Turns a pond pump's outflow from horizontal to straight down, into an injector that draws air. Datum: the point where the two axes cross; the pump lies toward −y, the injector toward −z. Sizes in mm.

- Pump outlet: bore 20.2, end face at y −25. A key at its +x side, 2 wide and 1.4 high, must set the elbow upright.
- Clamping flange: bore 20.06, cemented on between y −23.3 and −14.3. Behind it lies a union nut's lip, bore 20.9 and 2 thick. Between flange and outlet lies a gasket, bore 20 and 1.7 thick when clamped.
- Injector: tube 20 outside, top end at z −10, cemented in. Its air branch, 6.4 across, leaves toward −x at z −22 and must keep that direction.
- Water: 1,600 l/h at up to 0.02 MPa. It arrives swirling, and the injector draws no air from swirling water.
- The outlet, not the gasket, must take any sideways knock.
- 30,000 a year.

Swirl is the real problem, so a web 1.2 mm thick halves the bend in its own plane and straightens the water.

The horizontal pipe is 20 mm outside to pass flange and gasket, with a bore of 17.4 mm. The water runs there at 0.44 l/s / 238 mm² = 1.9 m/s. The pipe goes on 5 mm into the pump's outlet, so the bore takes bending directly, and a 2.3 mm slot fits the key. Behind the flange it thickens to 20.6 mm, which gives a shoulder to cement against and still passes the nut.

The down leg is 23.4 mm outside and ends in a 20.1 mm socket, 12 mm deep. A round notch in its rim takes the root of the air branch and fixes its direction.

ASA cements well with solvent. The mould parts through both axes. Two cores meet in the bend, and the vertical one is slit to form the web.

CAD program (CadQuery, mm):

```python
"""Elbow. About the point where its two axes meet. Its pilot stands in the pump's outlet and takes the bending; a slot in it takes the key."""

import math
import cadquery as cq

RIB_DRAFT = 0.6
PLAY = 0.3  # between mouldings that slide into each other
OUTLET_END = 42
KEY_W = 2
OUTLET_Y = 67  # the injector's axis; like OUTLET_END, measured from the pump's axis
GASKET_FITTED = 1.7
PIPE_D, PIPE_BORE, PIPE_NECK_D, PILOT_L = 20, 17.4, 20.6, 5  # the pipe runs on through flange and gasket into the outlet
BEND_D, BEND_BORE, BEND_WEB_T, ELBOW_DROP, SOCKET_L = 23.4, 19, 1.2, 22, 12
PIPE_FLANGE_L = 9
BRANCH_D = 6.4
FLANGE_Y = OUTLET_END + GASKET_FITTED
PIPE_REACH = OUTLET_Y - OUTLET_END + PILOT_L


def lean(height, angle):
    return abs(height) * math.tan(math.radians(angle))


def bend_bore():
    """The down leg's bore, from its dome to the injector's socket."""
    r, socket, step = BEND_BORE / 2, PIPE_D / 2 + 0.05, SOCKET_L - ELBOW_DROP
    dome = r - 0.1
    return (
        cq.Workplane("XZ")
        .moveTo(0, dome)
        .threePointArc((dome * math.sqrt(0.5), dome * math.sqrt(0.5)), (dome, 0))
        .lineTo(r, step)
        .lineTo(socket, step)
        .lineTo(socket + 0.12, 0.5 - ELBOW_DROP)
        .lineTo(socket + 0.5, -ELBOW_DROP)
        .lineTo(0, -ELBOW_DROP)
        .close()
        .revolve(360, (0, 0, 0), (0, 1, 0))
    )


def bend_web():
    """Halves the bend in its own plane. The water leaves the chamber askew, and would else swirl in the injector and draw no air."""
    low, top = SOCKET_L - ELBOW_DROP + PLAY, BEND_BORE / 2
    x_low = BEND_WEB_T / 2
    x_top = x_low + lean(top - low, RIB_DRAFT)
    return (
        cq.Workplane("XZ")
        .polyline([(-x_low, low), (x_low, low), (x_top, top), (-x_top, top)])
        .close()
        .extrude(BEND_BORE, both=True)
        .intersect(bend_bore())
    )


def pipe_bore():
    r = PIPE_BORE / 2
    return (
        cq.Workplane("XY")
        .polyline([
            (0, 0),
            (r - lean(PIPE_REACH, RIB_DRAFT) / 2, 0),
            (r + lean(PIPE_REACH, RIB_DRAFT) / 2, 1.5 - PIPE_REACH),
            (r + 0.5, -PIPE_REACH),
            (0, -PIPE_REACH),
        ])
        .close()
        .revolve(360, (0, 0, 0), (0, 1, 0))
    )


def branch_notch():
    """Takes the root of the injector's branch, and so sets its direction."""
    return cq.Workplane("YZ", origin=(0, 0, -ELBOW_DROP)).circle(BRANCH_D / 2 + 0.1).extrude(-BEND_D)


r, pipe, neck, shoulder = BEND_D / 2, PIPE_D / 2, PIPE_NECK_D / 2, FLANGE_Y + PIPE_FLANGE_L - OUTLET_Y

down_leg = (
    cq.Workplane("XZ")
    .moveTo(0, r)
    .threePointArc((r * math.sqrt(0.5), r * math.sqrt(0.5)), (r, 0))
    .lineTo(r, -ELBOW_DROP)
    .lineTo(0, -ELBOW_DROP)
    .close()
    .revolve(360, (0, 0, 0), (0, 1, 0))
)
pipe_leg = (
    cq.Workplane("XY")
    .polyline([
        (0, 0),
        (neck, 0),
        (neck, shoulder),
        (pipe, shoulder),
        (pipe, 0.6 - PIPE_REACH),
        (pipe - 0.3, -PIPE_REACH),
        (0, -PIPE_REACH),
    ])
    .close()
    .revolve(360, (0, 0, 0), (0, 1, 0))
)
key_slot = (
    cq.Workplane("XY")
    .box(2 * (pipe - PIPE_BORE / 2) + 2, 2 * (PILOT_L - 0.3), KEY_W + PLAY)
    .translate((pipe, -PIPE_REACH, 0))
)

result = (
    down_leg
    .union(pipe_leg)
    .cut(bend_bore())
    .cut(pipe_bore())
    .cut(branch_notch())
    .union(bend_web())
    .cut(key_slot)
)
```
